A robot cell stands at its front on two runners, one under each side, and we need 100 of them a year. Each joins the feet of two upright legs of 80 mm square tube. Measured from the front face of the front leg, the legs cover 0 to 80 mm and 620 to 700 mm. A frame rail runs above, leaving 112 mm free over the runner. It rests on a concrete workshop floor with coolant about. It carries up to 10 kN down, and when the arm swings hard it sees about 2.3 kN along its length, so it must take two M12 floor anchors.

This is a flat strip, so it is laser cut from 8 mm S235, welded to the legs and powder coated with the frame. At 92 mm wide it leaves a 6 mm ledge on either side of the legs for the fillet weld; 716 mm of length leaves 8 mm at each end. The floor pressure is small. An 8 mm strip is too thin to spread the load between the legs, so only the floor under them counts: 10,000 N / (2 × 80 × 80 mm) = 0.78 MPa, or 1.6 MPa if one leg took it all. Concrete bears over 10 MPa.

Two 14 mm holes take the M12 anchors. They lie 130 and 570 mm from the datum, 50 mm clear of the nearest leg face, which leaves room for a washer and a spanner from the side. No drill fits under the rail with 112 mm of height, so the studs are set in the floor first and the cell is lowered over them. The corners are rounded to 8 mm.

The model, in CadQuery:

```python
"""Skid."""

import cadquery as cq

SKID_T = 8

result = (
    cq.Workplane("XY")
    .box(92, 716, SKID_T, centered=(True, True, False))
    .edges("|Z")
    .fillet(8)
    .translate((0, 350, 0))
    # floor anchors
    .cut(cq.Workplane("XY").pushPoints([(0, y) for y in (130, 570)]).circle(14 / 2).extrude(SKID_T))
)
```
